This housing holds the reducer that rolls a robot's forearm and closes the front of the elbow. Distances run forward from the elbow's front face, and sideways or up from the roll axis.

1. Elbow face: 94 mm wide, from 48 below to 68 above the axis. Four M5 threads on a 76 mm square; two 5 mm dowels at ±41, 24 below. Its opening, 66 mm wide and from 26 below to 62 above, passes the roll motor.
2. Reducer: 80 mm ring from 3 to 31 mm ahead, with eight 3.4 mm through-holes on a 72 mm circle, the first at 22.5°. Its 56 mm output turns and ends at 41 mm.
3. Forearm: 92 mm round, turns with its rear face at 39 mm. At zero, a 2 mm wide mark at the top of that face stands opposite one on the housing.
4. Motor stand-offs on the rear face: four M3 screws at ±26, 40 and 52 above the axis.
5. Loads: 33 N m twist, 70 N m bending.
6. 300 a year, visible, handled by students.

The outside has to change from the elbow's upright rectangle to the forearm's round neck within 38 mm. A sand casting in A356 gives that blend directly, and only the faces, bores and screw places are milled.

The reducer enters from behind into an 80 H7 seat, 31 mm deep, and stops against a 7 mm lip with a 58 mm opening for the output. Its M3 screws thread into that lip. At 33 N m each carries 33 / 0.036 / 8 = 115 N. The bending of 70 N m passes through them too, and pulls the most loaded one with 4 x 70 / 0.072 / 8 = 490 N. A tightened M3 of class 8.8 clamps with about 2000 N, so the ring stays on its lip. The front face ends at 38 mm, 1 mm short of the forearm.

These M3 screws are 35 mm long, 28 in the ring and 7 in the lip, and have button heads. There are 3 mm behind the ring, and six of the eight heads lie in front of the elbow's face beside its opening. Cap heads are 3 mm high and would have no clearance: a seat cut 0.3 mm shallow, which a general tolerance allows, would hold the housing off the elbow. Button heads are 1.65 mm high, which leaves 1.35 mm, or 1.05 mm with such a seat. A deeper seat would make room for cap heads, but would move the reducer and the forearm forward from their places. The low heads let a screw bear only 80% of its class, so these are of class 10.9, which makes them as strong as cap screws of class 8.8.

The M5 screws sit in notches at the four corners, which leave 12 mm lugs. Without the notches the screws would have to be as long as the housing. Bending of 70 N m puts 70 / 0.076 / 2 = 460 N on each of two.

The castings are tumbled before painting, because their cut edges run over curved skin that hands touch.

The model, in build123d:

```python
"""Roll housing. The origin lies on the elbow's axis, with x forward and z up: the elbow's front face is at x = 104, the roll axis at z = 70."""

import math
from functools import cache
from typing import NamedTuple
from build123d import *

WAYS = {"+X": (1, 0, 0), "-X": (-1, 0, 0), "+Y": (0, 1, 0), "-Y": (0, -1, 0), "+Z": (0, 0, 1), "-Z": (0, 0, -1)}
ACROSS = {"+X": "+Y", "-X": "-Y", "+Y": "-X", "-Y": "+X", "+Z": "+X", "-Z": "+X"}
PITCH = {3: 0.5, 4: 0.7, 5: 0.8, 6: 1.0, 8: 1.25, 10: 1.5, 12: 1.0}  # ISO metric; M12 is a fine thread
CLEAR = {3: 3.4, 4: 4.5, 5: 5.5, 6: 6.6, 8: 9, 10: 11}  # ISO 273, medium
FLIP = Rot(180, 0, 0)


class Holes(NamedTuple):
    """Like holes. Each place lies on a hole's mouth, with its z out of the metal."""
    places: list
    d: float
    depth: float
    kind: str = "drilled"  # or tapped, reamed
    blind: bool = False
    sink: tuple = ()  # counterbore: diameter, depth


class Seat(NamedTuple):
    """A machined round recess with a flat floor. A fit is H7 and has a lead-in."""
    place: Location
    d: float
    depth: float
    fit: bool = False


class Pocket(NamedTuple):
    """A milled recess with round corners, or a slot with round ends."""
    place: Location
    length: float
    width: float
    corner: float
    depth: float


def at(way, x=0, y=0, z=0):
    """A place whose z points that way."""
    return Plane((x, y, z), WAYS[ACROSS[way]], WAYS[way]).location


def up(height):
    return Pos(0, 0, height)


def polar(radius, angle):
    return radius * math.cos(math.radians(angle)), radius * math.sin(math.radians(angle))


def ring(place, circle, count, start=0):
    return [place * Pos(*polar(circle / 2, start + 360 * k / count)) for k in range(count)]


def corners(place, length, width):
    return [place * Pos(i * length / 2, j * width / 2) for i, j in ((1, 1), (-1, 1), (-1, -1), (1, -1))]


def opposite(places, height=0):
    """The same axes, seen from the other side."""
    return [place * up(height) * FLIP for place in places]


def slot(place, length, width, depth):
    return Pocket(place, length, width, width / 2, depth)


def mark(place, length, depth=1.5):
    """A zero mark. Each axis has a pair, which takes one 2 mm blade with the arm upright and the wrist straight"""
    return slot(place, length, 2, depth)


ELBOW_OFFSET = 70
STOCK = 2.5  # machining allowance of the castings
LEAD_IN = 0.5
DOWEL_SLIP = 5.02
DOWEL_PRESS = 4.98


class Gear(NamedTuple):
    """A strain wave unit. Lengths run back from the output face."""
    d: float
    length: float
    circle: float
    screw: int
    screws: int
    nose_d: float  # the crossed roller bearing's outer ring
    nose_l: float
    out_d: float
    out_proud: float
    out_l: float
    out_circle: float
    out_screw: int
    out_screws: int
    out_bore: float
    cup_d: float
    oring: tuple


class Spur(NamedTuple):
    teeth: int
    width: float
    bore: float
    hub_d: float
    hub_l: float


GEAR_17H = Gear(80, 38, 72, 3, 8, 80, 10, 56, 10, 16, 44, 4, 8, 25, 44, ())  # hollow shaft
HOLLOW_D = 25
MODULE = 1
MOTOR_SPUR, INPUT_SPUR = Spur(38, 9, 8, 18, 6), Spur(40, 9, HOLLOW_D, 33, 6)
SPAN_4 = MODULE * (MOTOR_SPUR.teeth + INPUT_SPUR.teeth) / 2
ELBOW_HALF = 47
ELBOW_EDGE = 18
ELBOW_FRONT = 104
ELBOW_CHIN = 22
ELBOW_TOP = 138
ROLL_SCREWS = 76
ELBOW_FRONT_TAPS = Holes(corners(at("+X", ELBOW_FRONT, 0, ELBOW_OFFSET), ROLL_SCREWS, ROLL_SCREWS), 5, 10, "tapped", True)
ELBOW_PINS = Holes([at("+X", ELBOW_FRONT, y, ELBOW_OFFSET - 24) for y in (-41, 41)], DOWEL_PRESS, 6, "reamed", True)
ROLL_FRONT, ROLL_FRONT_R, ROLL_LUG = 142, 38, 12
DRIVE_4 = at("+X", 145, 0, ELBOW_OFFSET)
ROLL_LIP_X = DRIVE_4.position.X - GEAR_17H.nose_l
ROLL_GEAR_SEAT = Seat(at("-X", ELBOW_FRONT, 0, ELBOW_OFFSET), GEAR_17H.d, ROLL_LIP_X - ELBOW_FRONT, True)
ROLL_MOUTH = Seat(at("-X", ROLL_LIP_X, 0, ELBOW_OFFSET), GEAR_17H.out_d + 2, ROLL_FRONT - ROLL_LIP_X + 3)
ROLL_GEAR_TAPS = Holes(ring(at("+X", ROLL_FRONT, 0, ELBOW_OFFSET), GEAR_17H.circle, GEAR_17H.screws, 22.5), 3, ROLL_FRONT - ROLL_LIP_X, "tapped")  # for button heads: cap heads would touch the elbow
ROLL_HOLES = Holes(opposite(ELBOW_FRONT_TAPS.places), CLEAR[5], ROLL_LUG)
ROLL_NOTCHES = [Pocket(p, 31, 31, 5.5, ROLL_FRONT - ELBOW_FRONT - ROLL_LUG) for p in corners(at("+X", ROLL_FRONT, 0, ELBOW_OFFSET), ROLL_SCREWS + 20, ROLL_SCREWS + 20)]
ROLL_PINS = Holes(opposite(ELBOW_PINS.places), DOWEL_SLIP, 7, "reamed", True)
ROLL_MARK = mark(at("+X", ROLL_FRONT, 0, ELBOW_OFFSET + 46) * Rot(0, 0, 90), 10)
SPACER_L = 25
PLATE_4, PLATE_4_SLOTS = (64, 41, 4), [(x, y) for x in (-26, 26) for y in (1, 13)]
MOTOR_4 = at("+X", ELBOW_FRONT - SPACER_L - PLATE_4[2], 0, ELBOW_OFFSET + SPAN_4)
ROLL_SPACER_TAPS = Holes(opposite([MOTOR_4 * Pos(*p) for p in PLATE_4_SLOTS], PLATE_4[2] + SPACER_L), 3, 8, "tapped", True)
FOREARM_NECK_R = 46


def polygon(points, plane=Plane.XY, radius=0):
    with BuildSketch(plane) as sketch:
        with BuildLine():
            Polyline(*points, close=True)
        make_face()
        if radius:
            fillet(sketch.vertices(), radius)
    return sketch.sketch


def slab(place, length, width, corner=0):
    with BuildSketch(Plane(place)) as sketch:
        if 2 * corner == width:
            SlotOverall(length, width)
        elif corner:
            RectangleRounded(length, width, corner)
        else:
            Rectangle(length, width)
    return sketch.sketch


def chamfered(profile):
    """The corners of a turned section (r, z), where (r, z, c) is a corner with a chamfer c."""
    points = []
    for k, (r, z, *size) in enumerate(profile):
        for other in (profile[k - 1], profile[(k + 1) % len(profile)]) if size else ():
            share = size[0] / math.dist((r, z), other[:2])
            points.append((r + share * (other[0] - r), z + share * (other[1] - z)))
        if not size:
            points.append((r, z))
    return points


def half_section(profile):
    return polygon(chamfered(profile), Plane.XZ)


def pilot_drill(holes):
    """The drill that goes before the tap or reamer: its diameter, and how deep it cuts in full."""
    if holes.kind == "tapped":
        return round(holes.d - PITCH[holes.d], 1), holes.depth + holes.blind * 2 * PITCH[holes.d]
    if holes.kind == "reamed":
        return round(holes.d - 0.2, 1), holes.depth + holes.blind
    return holes.d, holes.depth


def drill(*patterns):
    for holes in patterns:
        r = holes.d / 2
        steps = [(holes.sink[0] / 2, 0), (holes.sink[0] / 2, -holes.sink[1]), (r, -holes.sink[1])] if holes.sink else [(r, 0)]
        steps.append((r, -holes.depth))
        d, depth = pilot_drill(holes)
        if holes.blind and d < holes.d:
            steps += [(d / 2, -holes.depth), (d / 2, -depth)]
        point = depth + holes.blind * d / 2 / math.tan(math.radians(70))
        with Locations(*holes.places):
            add(turned([(0, 0), *steps, (0, -point)]), mode=Mode.SUBTRACT)


def bore(*seats):
    for seat in seats:
        r = seat.d / 2
        mouth = [(r + LEAD_IN, 0), (r, -LEAD_IN)] if seat.fit else [(r, 0)]
        with Locations(seat.place):
            add(turned([(0, 0), *mouth, (r, -seat.depth), (0, -seat.depth)]), mode=Mode.SUBTRACT)


def mill(*pockets):
    for pocket in pockets:
        extrude(slab(*pocket[:4]), amount=-pocket.depth, mode=Mode.SUBTRACT)


def face_off(*places):
    """Takes away all that stands beyond each place."""
    for place in places:
        extrude(slab(place, 900, 900), amount=300, mode=Mode.SUBTRACT)


def turned(profile, *patterns):
    with BuildPart() as part:
        revolve(half_section(profile), Axis.Z)
        drill(*patterns)
    return part.part


@cache
def roll_skin():
    """As cast: an upright rectangle where it meets the elbow housing, nearly round where the forearm turns in front of it."""
    middle, back = (ELBOW_CHIN + ELBOW_TOP) / 2, ELBOW_FRONT - STOCK
    with BuildPart() as skin:
        loft([slab(at("+X", back, 0, middle), 2 * ELBOW_HALF + 1, ELBOW_TOP - ELBOW_CHIN, ELBOW_EDGE),
              slab(at("+X", ELBOW_FRONT + 18, 0, middle - 4), 2 * ELBOW_HALF, ELBOW_TOP - ELBOW_CHIN - 9, ELBOW_EDGE + 3),
              slab(at("+X", ROLL_FRONT + STOCK, 0, ELBOW_OFFSET), 2 * FOREARM_NECK_R + 1, 2 * FOREARM_NECK_R + 1, ROLL_FRONT_R)])
    return skin.part


with BuildPart() as housing:
    add(roll_skin())
    face_off(at("-X", ELBOW_FRONT), at("+X", ROLL_FRONT))
    bore(ROLL_GEAR_SEAT, ROLL_MOUTH)
    mill(*ROLL_NOTCHES, ROLL_MARK)
    drill(ROLL_GEAR_TAPS, ROLL_HOLES, ROLL_PINS, ROLL_SPACER_TAPS)

result = housing.part
```
